Air for a vibration isolation frame arrives at one point under the rear beam and has to split into two tubes, one for each side. Design the block that does this. One per frame, 300 a year.

The beam is a steel tube, 101.6 mm wide, with 8 mm rounded edges. Put the block against its underside, with the inlet's axis running along the beam 40 mm behind its middle. Nothing may stand out past the beam's rear face, 10.8 mm from that axis.
- Right end, at the frame's centre line: a filter with a G1/8 stud 7 mm long. Its round body is 17 mm in diameter and must clear the beam.
- Left end: a straight M5 tube fitting.
- Front side, 24 mm from the right end: an M5 elbow.

The M5 studs reach 5 mm past their washers. Supply is dry air or nitrogen at 5.5 bar at most. The user's tube will be tugged now and then. The frame is used indoors.

The block is a 40 mm length of 20 mm square S235 bar, sawn and then drilled and tapped in a jig. Steel lets it be welded to the beam. The beads run along the long sides only, so they stay away from the threaded ends.

The 20 mm section puts the inlet's axis 10 mm below the beam. The filter's radius is 8.5 mm, so it clears by 1.5 mm; with a 16 mm bar it would foul the beam. To the rear, 0.8 mm remains inside the limit.

One 4.2 mm bore runs the whole length, and the front port meets it at right angles. The G1/8 thread is 9 mm deep for a 7 mm stud, and the M5 threads are 7 mm deep for 5 mm, so every fitting seats before it runs out of thread. The front port lies between the wider bores of the two ends and breaks into neither.

About 5 mm of steel surrounds the G1/8 thread. At 5.5 bar that carries 0.55 · 9.73/(2 · 5.1) = 0.5 MPa, leaving plenty for tugs on the tube.

The model, in CadQuery:

```python
"""Inlet block. Origin on the inlet's axis at the left end; +X runs to the right end, -Y to the front, +Z up to the beam."""

import cadquery as cq

PORT_TAP_DEPTH = 7
PORT = 5
PORT_CORE = 4.2
PIPE = 9.73
PIPE_CORE = 8.8
BLOCK = 20
BLOCK_L = 40
BLOCK_PORT_X = 16
BLOCK_TAP_DEPTH = 9
BLOCK_DEPTH = 13

# splits the supply between the tubes to the two sides; welded along its long sides only
block = (
    cq.Workplane("XY")
    .box(BLOCK_L, BLOCK, BLOCK, centered=(False, True, True))
    .faces(">X").workplane(origin=(0, 0, 0))
    .cboreHole(PIPE_CORE, PIPE, BLOCK_TAP_DEPTH, BLOCK_DEPTH)
    .faces("<X").workplane(origin=(0, 0, 0))
    .cboreHole(PORT_CORE, PORT, PORT_TAP_DEPTH, BLOCK_L)
    .faces("<Y").workplane(origin=(BLOCK_PORT_X, 0, 0))
    .cboreHole(PORT_CORE, PORT, PORT_TAP_DEPTH, BLOCK / 2)
)

result = block
```
